The cutting blade of a small robotic mower, driven directly by a motor at 4,000 rpm with 0.14 N m, peak 0.28 N m.
- Cut at least 160 mm wide. Housing and guard leave a radius of 97 mm clear.
- Hub: flat face of 37 mm diameter with a 17 mm pilot, 1.4 mm high, and four M4 threads on a 28 mm circle.
- An owner's key with two 6 mm prongs, 82 mm apart across the axis, must pass up through the blade's plane in line with two opposite hub screws. While it is in, the blade must not be able to turn.
- It meets twigs, small stones and wet grass, and must stay balanced.
- The motor can run either way, and a blade should last as long as possible between changes.
- 4,000 a year, plus spares.

Four arms make eight edges, and with both sides of every arm ground, reversing the motor brings up a fresh set. The star is 180 mm across. Its symmetry balances it, and it leaves 7 mm to the housing.

Hard 301 strip, 1.52 mm thick, springs back from a stone and doesn't rust. It is laser-cut flat, so no forming upsets the balance. The edges are then ground at 20 degrees over the outer 50 mm, where most of the grass is met. Two bevels of 4.2 mm, each 4.3 mm when measured along the tip, leave 3.4 mm of full thickness in the 12 mm tip.

Each arm widens toward the middle, and the valleys have a 12 mm radius against cracks. The spin pulls at an arm with about 200 N, only 3 MPa at its root, so stones decide the section. The valleys end 35 mm from the axis. The key's prongs begin at 38 mm and stand between the arms, which locks the blade. A 17.2 mm bore centres it, and four 4.5 mm holes lie in line with the valleys.

The model, in build123d:

```python
"""Star blade."""

import math
from build123d import *

BLADE_D = 180
BLADE_T = 1.52
BLADE_PCD = 28
BLADE_TIP = 12
BLADE_ROOT_R = 33
BEVEL = 20
BEVEL_L = 50
HUB_PILOT = (17, 1.4)


def tan(degrees):
    return math.tan(math.radians(degrees))


def polar(radius, degrees):
    return radius * math.cos(math.radians(degrees)), radius * math.sin(math.radians(degrees))


def blade_corners():
    """The star's corners, anticlockwise."""
    tip = math.sqrt((BLADE_D / 2) ** 2 - (BLADE_TIP / 2) ** 2)
    return [Vector(x, y).rotate(Axis.Z, 90 * k) for k in range(4) for x, y in ((tip, -BLADE_TIP / 2), (tip, BLADE_TIP / 2), polar(BLADE_ROOT_R, 45))]


def blade_edges(length=BEVEL_L):
    """Both cutting edges of each arm, each with the metal on its left; they run on past the tip."""
    corners, edges = blade_corners(), []
    for k in range(0, 12, 3):
        out, back = (corners[k] - corners[k - 1]).normalized(), (corners[k + 2] - corners[k + 1]).normalized()
        edges += [(corners[k] - out * length, corners[k] + out * 3), (corners[k + 1] - back * 3, corners[k + 1] + back * length)]
    return edges


with BuildPart() as blade:
    with BuildSketch() as star:
        Polygon(*blade_corners(), align=None)
        fillet(star.vertices().filter_by(lambda v: math.hypot(v.X, v.Y) < BLADE_ROOT_R + 1), 12)
        Circle(HUB_PILOT[0] / 2 + 0.1, mode=Mode.SUBTRACT)
        with PolarLocations(BLADE_PCD / 2, 4, 45):
            Circle(2.25, mode=Mode.SUBTRACT)
    extrude(amount=BLADE_T)
    for a, b in blade_edges():
        inward = Vector(0, 0, 1).cross(b - a).normalized()
        wedge = [a - inward - Vector(0, 0, tan(BEVEL)), a + inward * 6 + Vector(0, 0, 6 * tan(BEVEL)), a - inward + Vector(0, 0, 6 * tan(BEVEL))]
        add(Solid.extrude(Face(Wire.make_polygon(wedge)), b - a), mode=Mode.SUBTRACT)

result = blade.part
```
